- Inner long side of a frame that carries a deck with water tanks.
- Datum: the rail's middle, x along it.
- Three 60 mm square posts stand against its outer side at x = 0 and ±750. An M10 bolt passes horizontally through each post and this rail, 15 mm under the deck, and must not crush it.
- End members join at right angles on axes at x = ±1,150. Their section follows this rail's.
- The deck is screwed down from above with M5 at x = ±300 and ±1,100.
- Load: half of five tanks of 1,050 N, about 2.6 kN spread along the rail.
- Chemical splashes and damp.
- 10 a year.

The worst place is the outer post, where 400 mm of rail overhangs. With 1.14 N/mm on it, the moment is 1.14 x 400² / 2 = 91 N m, if the end members help with nothing. A 40 x 30 x 3 mm S235 tube laid flat sees about 30 MPa there, with its bolt hole counted.

The 30 mm height puts the bolts on the tube's axis, 15 mm under the deck. The 40 mm width gives the deck a broad seat. Three 16 mm cross holes take welded sleeves, which carry the bolts' clamp force past the walls.

The top wall has four 7 mm countersunk holes for blind rivet nuts, since a 3 mm wall holds little M5 thread. Both ends are mitred at 45 degrees, so the frame's corners close without caps. Saw and drill jig do all of it.

The model, in CadQuery:

```python
"""Inner rail."""

import cadquery as cq

STAND_TUBE = (40, 30, 3)
POST_X = 750
SLEEVE_D = 16
RIVET_NUT_D = 7
RIVET_NUT_HEAD = 10
STAND_L = 2300
STAND_W, STAND_H, STAND_WALL = STAND_TUBE
DECK_SCREW_X = (-1100, -300, 300, 1100)


def lying_tube(size, length):
    """A tube along x, about the origin; its two ends are mitred at 45 degrees, longest at -y."""
    width, height, wall = size
    blank = length + 2 * width
    bore = (
        cq.Workplane("XY")
        .box(blank, width - 2 * wall, height - 2 * wall)
        .edges("|X")
        .fillet(wall)
    )
    tube = cq.Workplane("XY").box(blank, width, height).edges("|X").fillet(2 * wall).cut(bore)
    mitred = (
        cq.Workplane("XY")
        .polyline([
            (-length / 2 - width, -width),
            (length / 2 + width, -width),
            (length / 2 - width, width),
            (-length / 2 + width, width),
        ])
        .close()
        .extrude(height, both=True)
    )
    return tube.intersect(mitred)


def spaced(count, pitch):
    return [(k - (count - 1) / 2) * pitch for k in range(count)]


length = STAND_L
screws = DECK_SCREW_X
bolts = spaced(3, POST_X)

rail = (
    lying_tube(STAND_TUBE, length)
    .copyWorkplane(cq.Workplane("XY", origin=(0, 0, STAND_H / 2)))
    .pushPoints([(x, 0) for x in screws])
    .cskHole(RIVET_NUT_D, RIVET_NUT_HEAD, 90, depth=STAND_H / 2)
)
rail = rail.cut(
    cq.Workplane("XZ")
    .pushPoints([(x, 0) for x in bolts])
    .circle(SLEEVE_D / 2)
    .extrude(STAND_W, both=True)
)

result = rail
```
